Housing between a robot's upper arm and its rolling forearm. Datum: elbow axis along y; x forward, y left, z up, in mm.

- Elbow reducer, from the right: face y −124, pilot Ø133, twelve M6 on Ø145. Motor from the left: face y −74, pilot Ø70, four M6 on Ø90.
- Roll axis: along x at z 220. Its reducer enters from the front: face x 236, pilot Ø90, eight M5 on Ø76 put in from behind; seal Ø128 by 8 at the front, x 278.
- Roll motor: on a rear plate at x 186, 92 left of the roll axis and 55 below it. A belt runs at x 191 to 203.
- Wire feeder on top: 150 N, four M6 on 60 x 100 about x 232, z 303.
- Cables enter on the right at x 120, z 191. They bring an earth wire, for an M6 screw at x 225, z 191.
- Elbow stop: a Ø40 bush on an M16 screw, from the right at x 82, z 90, face y −156. It meets the upper arm's edges 3 degrees past either end of the range.
- Elbow reducer's grease nipple: M6, from below at x 0, y −96.
- Elbow torque: 262 N m holding, 850 peak. Every kilogram loads the shoulder.
- Spatter and dust; 300 a year.

Low weight and crossed bores in a hollow body lead to A356, sand-cast and milled on five sides.

A Ø180 barrel holds the elbow reducer and motor on either side of a 15 mm bulkhead. A second drum, Ø160, lies on the roll axis. The neck between them is a closed box, since an open channel would twist under the forearm's load. Its side walls are 12 mm thick, and a 56 by 68 opening in its top lets the core out.

The roll reducer sits against a 14 mm wall, spot-faced to 12 under its screws, which enter from the belt room behind. The rear is open for the belt and takes a plate on five screws and two dowels. A milled pad on top carries the feeder. A box on the right, with its own lid face, is where the cables divide.

The model, in CadQuery:

```python
"""Elbow."""

import math
import cadquery as cq

PITCH = {3: 0.5, 4: 0.7, 5: 0.8, 6: 1.0, 8: 1.25, 10: 1.5, 12: 1.75, 16: 2.0}
CLEAR = {3: 3.4, 4: 4.5, 5: 5.5, 6: 6.6, 8: 9, 10: 11, 12: 13.5, 16: 17.5}
HEAD = {3: 5.5, 4: 7, 5: 8.5, 6: 10, 8: 13, 10: 16, 12: 18, 16: 24}  # ISO 4762


def top(x=0, y=0, z=0):
    return cq.Plane((x, y, z), (1, 0, 0), (0, 0, 1))


def under(x=0, y=0, z=0):
    return cq.Plane((x, y, z), (1, 0, 0), (0, 0, -1))


def left(x=0, y=0, z=0):
    return cq.Plane((x, y, z), (1, 0, 0), (0, 1, 0))


def right(x=0, y=0, z=0):
    return cq.Plane((x, y, z), (1, 0, 0), (0, -1, 0))


def front(x=0, y=0, z=0):
    return cq.Plane((x, y, z), (0, 1, 0), (1, 0, 0))


def rear(x=0, y=0, z=0):
    return cq.Plane((x, y, z), (0, 1, 0), (-1, 0, 0))


def offset(plane, distance):
    return cq.Plane(plane.origin + plane.zDir * distance, plane.xDir, plane.zDir)


def polar(r, angle):
    return r * math.cos(math.radians(angle)), r * math.sin(math.radians(angle))


def ring(circle, count, first=0):
    return [polar(circle / 2, first + 360 * k / count) for k in range(count)]


def corners(u, v):
    return [(u, v), (-u, v), (-u, -v), (u, -v)]


def outline(points, radius=0):
    """A polygon with rounded corners; a point's third number is its own radius."""
    runs = []
    for k, point in enumerate(points):
        a, b, c = (cq.Vector(*points[(k + i) % len(points)][:2]) for i in (-1, 0, 1))
        r = point[2] if len(point) > 2 else radius
        if not r:
            runs.append((b,))
            continue
        u, v = (a - b).normalized(), (c - b).normalized()
        half = u.getAngle(v) / 2
        leg = r / math.tan(half)
        runs.append((b + u * leg, b + (u + v).normalized() * (r / math.sin(half) - r), b + v * leg))
    edges = []
    for run, following in zip(runs, runs[1:] + runs[:1]):
        if len(run) == 3:
            edges.append(cq.Edge.makeThreePointArc(*run))
        if (run[-1] - following[0]).Length > 1e-6:
            edges.append(cq.Edge.makeLine(run[-1], following[0]))
    return cq.Wire.assembleEdges(edges)


def oblong(u0, u1, v0, v1, radius=0):
    return outline([(u0, v0), (u1, v0), (u1, v1), (u0, v1)], radius)


def lobe(a, ra, b, rb):
    """Two circles and the tangents between them."""
    a, b = cq.Vector(*a), cq.Vector(*b)
    way = math.degrees(math.atan2((b - a).y, (b - a).x))
    spread = math.degrees(math.acos((ra - rb) / (b - a).Length))
    p = [b + cq.Vector(*polar(rb, way + t)) for t in (-spread, 0, spread)]
    q = [a + cq.Vector(*polar(ra, way + t)) for t in (spread, 180, -spread)]
    return cq.Wire.assembleEdges([
        cq.Edge.makeThreePointArc(*p),
        cq.Edge.makeLine(p[2], q[0]),
        cq.Edge.makeThreePointArc(*q),
        cq.Edge.makeLine(q[2], p[0]),
    ])


class Holes:
    """Drilled into a face. Tapped holes stand at their major diameter, and the tap drill goes three pitches deeper."""

    def __init__(self, face, at, d, depth, pitch=0, head=()):
        self.face = face
        self.at = at
        self.d = d
        self.depth = depth
        self.pitch = pitch
        self.head = head  # a counterbore's diameter, and how far it reaches above the face


class Seat:
    """Milled away above a floor, inside an outline or a diameter. A fit is an H7 bore with a lead-in chamfer."""

    def __init__(self, floor, shape, height, fit=False):
        self.floor = floor
        self.shape = shape
        self.height = height
        self.fit = fit


def tapped(face, at, size, depth):
    return Holes(face, at, size, depth, PITCH[size])


def clear(face, at, size, depth, sunk=0):
    return Holes(face, at, CLEAR[size], depth, head=(HEAD[size] + (1 if size < 8 else 2), sunk) if sunk else ())


def reamed(face, at, d, depth):
    return Holes(face, at, d, depth)


def zero_hole(face):
    return reamed(face, [(0, 0)], PIN, 6)


class Servo:
    def __init__(self, pilot, circle):
        self.pilot = pilot
        self.circle = circle


class Cycloid:
    """Heights count from the output face."""

    def __init__(self, body, flange, flange_to, case_holes):
        self.body = body
        self.flange = flange
        self.flange_to = flange_to
        self.case_holes = case_holes


OFFSET = 220
STOCK = 3  # on the machined faces of castings
LEAD = 0.5  # lead-in chamfers
PIN = 4
SERVO_80 = Servo(70, 90)
J3_UNIT = Cycloid(133, 159, 28, ring(145, 12, 15))
PULLEY_W = 11
J3_Y = -152  # the unit's output face
J3_ZERO_AT = polar(93, 104)
ELBOW_D, ELBOW_Y, ELBOW_END, ELBOW_MOUTH, J3_MOTOR_Y, J3_BULKHEAD = 180, -131, 8, 160, -74, 15
NECK_ROWS = [(5, -124, 0, -85, 70, 22), (65, -122, 6, -70, 84, 22), (125, -112, 18, -34, 108, 22), (180, -90, 36, 24, 134, 22), (225, -66, 48, 88, 176, 22), (262, -48, 46, 150, 205, 22)]
NECK_WALL, REAR_PAD = 9, (-92, -30, -112, -16, 108)
NECK_PORT, NECK_PORT_W, NECK_PORT_L = top(112, -46, 70), 56, 68  # the neck is a closed box, with the core's opening in its top
ROLL_DRUM, ROLL_BACK, ROLL_FRONT, BULGE, BULGE_FRONT, J4_MOTOR = 160, 186, 278, 104, 262, (91.5, -55)
BELT_ROOM, BULGE_ROOM, ROLL_WALL_X, J4_X = 68, 40, 224, 236
J4_BODY = 90
J4_RING = 112
J4_SHAFT = 38
J4_FIXED_HOLES = ring(76, 8, 22.5)
J4_SEAL = (J4_RING, 128, 8)
J4_BELT_X = 191.5
J4_MOTOR_TURN, J4_CENTRES = math.degrees(math.atan2(-J4_MOTOR[1], J4_MOTOR[0])), math.hypot(*J4_MOTOR)
REAR_SCREWS = [polar(ROLL_DRUM / 2 - 6, J4_MOTOR_TURN + a) for a in (75, 145, 215, 285)] + [polar(J4_CENTRES + BULGE / 2 - 6.5, J4_MOTOR_TURN)]
FEEDER_Z, FEEDER_SCREWS = 303, [(232 + u, v) for u, v in corners(30, 50)]
JUNCTION_X = (66, 258)
JUNCTION_Y = (-196, -140)
JUNCTION_Z = (150, 232)
JUNCTION_RIM = 12
LID_GLAND = -42
LID = right(sum(JUNCTION_X) / 2, JUNCTION_Y[0], sum(JUNCTION_Z) / 2)
LID_L, LID_W = JUNCTION_X[1] - JUNCTION_X[0], JUNCTION_Z[1] - JUNCTION_Z[0]
SPLITTER_D, JUNCTION_WALL = 48, 7
LID_SCREWS = corners(LID_L / 2 - 22, LID_W / 2 - 6)
J3_STOP = right(82, -156, 90)
ELBOW_EARTH = tapped(right(225, JUNCTION_Y[1] - JUNCTION_WALL, sum(JUNCTION_Z) / 2), [(0, 0)], 6, 10)
SPARE_THREADS = [tapped(top(0, -160, JUNCTION_Z[1] + 6), [(92, 0), (132, 0)], 5, 6), tapped(front(276), [(70, 180)], 6, 12)]  # on bosses, for the user's gear
BULGE_RIBS = (75, 45, 15, -45, -75)
ELBOW_ZERO = [zero_hole(right(J3_ZERO_AT[0], REAR_PAD[2], J3_ZERO_AT[1])), zero_hole(left(271, ROLL_DRUM / 2 + 2, OFFSET))]
REAR_DOWELS = [polar(ROLL_DRUM / 2 - 6, J4_MOTOR_TURN + a) for a in (110, 250)]
J3_CASE, J3_MOTOR, J4_REAR = right(0, J3_Y + J3_UNIT.flange_to), left(0, J3_MOTOR_Y), rear(ROLL_BACK, 0, OFFSET)
ELBOW_RIGHT = [Seat(right(0, ELBOW_Y), ELBOW_D + 6, STOCK), Seat(J3_CASE, J3_UNIT.flange + 2, 7), Seat(right(0, J3_MOTOR_Y - J3_BULKHEAD), J3_UNIT.body, J3_MOTOR_Y - J3_BULKHEAD - J3_Y - J3_UNIT.flange_to, True),
               Seat(LID, oblong(-LID_L / 2 - 4, LID_L / 2 + 4, -LID_W / 2 - 4, LID_W / 2 + 4, 11), STOCK),
               tapped(J3_CASE, J3_UNIT.case_holes, 6, 15), tapped(LID, LID_SCREWS, 4, 10)]
ELBOW_LEFT = [Seat(J3_MOTOR, 112, STOCK), Seat(offset(J3_MOTOR, -J3_BULKHEAD - 1), SERVO_80.pilot, J3_BULKHEAD + 1, True), tapped(J3_MOTOR, ring(SERVO_80.circle, 4, 45), 6, 9.5)]
ELBOW_AHEAD = [Seat(front(ROLL_FRONT, 0, OFFSET), ROLL_DRUM + 6, STOCK), Seat(front(ROLL_FRONT - J4_SEAL[2], 0, OFFSET), J4_SEAL[1], J4_SEAL[2], True),
               Seat(front(J4_X + 3, 0, OFFSET), J4_RING + 4, 31), Seat(front(J4_X, 0, OFFSET), J4_BODY, 3, True)]
ELBOW_BEHIND = [Seat(J4_REAR, lobe((0, 0), ROLL_DRUM / 2 + 2, (J4_MOTOR[0], -J4_MOTOR[1]), BULGE / 2 + 2), 14), tapped(J4_REAR, REAR_SCREWS, 5, 11), reamed(J4_REAR, REAR_DOWELS, PIN, 7),
                clear(rear(ROLL_WALL_X, 0, OFFSET), J4_FIXED_HOLES, 5, J4_X - ROLL_WALL_X, STOCK)]
ELBOW_ABOVE = [Seat(top(232, 0, FEEDER_Z), oblong(-54, 50, -66, 66, 11), STOCK), tapped(top(z=FEEDER_Z), FEEDER_SCREWS, 6, 15),
               Holes(top(z=FEEDER_Z), [(J4_BELT_X + PULLEY_W / 2, 0)], 8, 18)]  # a key reaches the roll pulley's screw through it
J3_NIPPLE = under(0, -96, -ELBOW_D / 2 - 2)
ELBOW_JIG = [tapped(J3_STOP, [(0, 0)], 16, 28), tapped(J3_NIPPLE, [(0, 0)], 6, 27), ELBOW_EARTH, *SPARE_THREADS, *ELBOW_ZERO]


def pad(face, wire, length):
    return cq.Workplane(face).placeSketch(cq.Sketch().face(wire)).extrude(length)


def rod(face, d, length, at=((0, 0),)):
    return cq.Workplane(face).pushPoints(list(at)).circle(d / 2).extrude(length)


def turned(profile, face):
    """Revolves (radius, height) points about the face's normal."""
    plane = cq.Plane(face.origin, face.xDir, -face.yDir)
    return cq.Workplane(plane).placeSketch(cq.Sketch().face(outline(profile))).revolve(360, (0, 0, 0), (0, 1, 0))


def blend(body, feature, radius):
    """Joins a feature to the body and fillets the seam between them."""
    old = cq.Compound.makeCompound([*body.edges().vals(), *feature.edges().vals()])

    def on_seam(edge):
        return cq.Vertex.makeVertex(*edge.positionAt(0.4).toTuple()).distance(old) > 0.01

    return body.union(feature).edges().filter(on_seam).fillet(radius)


def cored(body, *seats):
    """The cast hollow of each seat, which leaves stock on its wall and floor."""
    for seat in seats:
        body = body.cut(rod(offset(seat.floor, STOCK), seat.shape - 2 * STOCK, seat.height + STOCK))
    return body


def machine(body, *features):
    cutters = []
    for f in features:
        if isinstance(f, Seat):
            if f.fit:
                wall = [(0, 0), (f.shape / 2, 0), (f.shape / 2, f.height - LEAD), (f.shape / 2 + LEAD, f.height), (0, f.height)]
                cutter = turned(wall, f.floor)
            elif isinstance(f.shape, cq.Wire):
                cutter = pad(f.floor, f.shape, f.height)
            else:
                cutter = rod(f.floor, f.shape, f.height)
            cutters += cutter.vals()
            continue
        wall = [(f.head[0] / 2, f.head[1]), (f.head[0] / 2, 0), (f.d / 2, 0)] if f.head else [(f.d / 2, 1)]
        wall += [(f.d / 2, -f.depth)]
        if f.pitch:
            wall += [((f.d - f.pitch) / 2, -f.depth), ((f.d - f.pitch) / 2, -f.depth - 3 * f.pitch)]
        drill = [(0, wall[0][1]), *wall, (0, wall[-1][1])]
        for at in f.at:
            cutters += turned(drill, cq.Plane(f.face.toWorldCoords(at), f.face.xDir, f.face.zDir)).vals()
    return body.cut(cq.Workplane().newObject(cutters))


def lid_outline(inset=0):
    u, v, c = LID_L / 2 - inset, LID_W / 2 - inset, 14 - inset / 2
    return outline([(u, c - v), (u, v - c), (u - c, v), (c - u, v), (-u, v - c), (-u, c - v), (c - u, -v), (u - c, -v)], 5)


def neck(rows):
    """A loft through (x, y0, y1, z0, z1, radius) sections."""
    return cq.Workplane(obj=cq.Solid.makeLoft([oblong(*row).moved(cq.Location(front(x))) for x, *row in rows]))


def elbow_casting():
    axis, back = front(0, 0, OFFSET), ROLL_BACK - STOCK
    bulge = front(0, J4_MOTOR[0], OFFSET + J4_MOTOR[1])
    barrels = [
        turned([(0, 0), (ELBOW_D / 2, 0), (ELBOW_D / 2, 20), (ELBOW_D / 2 - 2, ELBOW_END - ELBOW_Y + STOCK, 3), (0, ELBOW_END - ELBOW_Y + STOCK)], left(0, ELBOW_Y - STOCK)),
        turned([(0, back), (ROLL_DRUM / 2, back), (ROLL_DRUM / 2, ROLL_FRONT - 8), (ROLL_DRUM / 2 - 7, ROLL_FRONT + STOCK), (0, ROLL_FRONT + STOCK)], axis),
    ]
    room = neck([(x, y0 + NECK_WALL + 3, y1 - NECK_WALL - 3, z0 + NECK_WALL + 4 + x / 25, z1 - NECK_WALL - x / 25, 12) for x, y0, y1, z0, z1, _ in NECK_ROWS[:5]])
    part = neck(NECK_ROWS)
    for barrel in barrels:
        room = room.cut(barrel)
        part = blend(part, barrel, 6)
    part = (
        part.cut(room)
        .cut(cq.Workplane(NECK_PORT).slot2D(NECK_PORT_L, NECK_PORT_W, 90).extrude(60))
        .union(pad(right(0, REAR_PAD[3]), outline([(REAR_PAD[0], REAR_PAD[4], 8), (REAR_PAD[1], REAR_PAD[4], 8), (0, 84), (-82, 10)]), REAR_PAD[3] - REAR_PAD[2]))
        .cut(pad(right(0, REAR_PAD[3] + 1), outline([(REAR_PAD[0] + 11, REAR_PAD[4] - 11), (REAR_PAD[1] - 4, REAR_PAD[4] - 11), (-79, 54)], 4), REAR_PAD[3] - REAR_PAD[2] - 10))
        .union(turned([(0, 0), (13, 0), (22, -20), (22, -30), (0, -30)], J3_STOP))
        .union(pad(offset(J3_STOP, -27), lobe((0, 0), 23, (-34, -38), 26), -16))
        .cut(rod(offset(J3_MOTOR, STOCK), ELBOW_MOUTH, 120))
    )
    part = (
        cored(part, *ELBOW_RIGHT[1:3])
        .cut(rod(offset(J3_MOTOR, -30), SERVO_80.pilot - 2 * STOCK, 40))
        .union(rod(J3_NIPPLE, 18, -10))
    )
    # the J4 gear case
    part = (
        part.union(pad(offset(axis, back), lobe((0, 0), ROLL_DRUM / 2 - 1, J4_MOTOR, BULGE / 2 - 1), 60))
        .union(turned([(0, back), (BULGE / 2, back), (BULGE / 2 - 1, BULGE_FRONT, 18), (0, BULGE_FRONT)], bulge))
        .union(rod(offset(bulge, ROLL_BACK + 2), 14, 46, [polar(BULGE / 2 - 3, angle) for angle in BULGE_RIBS]))
        .union(pad(ELBOW_ZERO[1].face, oblong(-14, 6, -8, 8, 3), -12))
        .union(pad(top(z=OFFSET + 48), oblong(188, 272, -60, 60, 8), FEEDER_Z + STOCK - OFFSET - 48))
        .union(pad(front(196), outline([(-146, 162), (-60, 172), (-60, 262), (-146, 222)], 4), 54))
        .cut(pad(front(204), outline([(-132, 173), (-84, 179), (-86, 238), (-132, 216)], 4), 60))
        .cut(pad(offset(axis, back), lobe((0, 0), BELT_ROOM, J4_MOTOR, BULGE_ROOM), ROLL_WALL_X - 2 - back))
        .cut(rod(front(back, J4_MOTOR[0] + 8, OFFSET + J4_MOTOR[1] - 5), 56, BULGE_FRONT - 10 - back))
    )
    part = cored(part, *ELBOW_AHEAD[1:]).cut(rod(offset(axis, back), J4_SHAFT + 14, 80))
    # the junction box
    part = part.union(pad(offset(LID, STOCK), lid_outline(), JUNCTION_Y[0] - JUNCTION_Y[1] - STOCK)).union(
        cq.Workplane(front(JUNCTION_X[1], sum(JUNCTION_Y) / 2, sum(JUNCTION_Z) / 2))
        .placeSketch(cq.Sketch().face(outline(corners(23, 25), 9)))
        .extrude(7, taper=30)
    )
    for threads in SPARE_THREADS:
        part = part.union(rod(threads.face, 16, -1.5 * threads.depth, threads.at))
    return (
        part.cut(pad(offset(LID, STOCK), lid_outline(JUNCTION_RIM), -20))
        .cut(pad(offset(LID, -12), lid_outline(6), JUNCTION_Y[0] - JUNCTION_Y[1] + 12 + JUNCTION_WALL))
        .cut(rod(LID, SPLITTER_D, -70, [(LID_GLAND, 0)]))
    )


result = machine(elbow_casting(), *ELBOW_RIGHT, *ELBOW_LEFT, *ELBOW_AHEAD, *ELBOW_BEHIND, *ELBOW_ABOVE, *ELBOW_JIG)
```
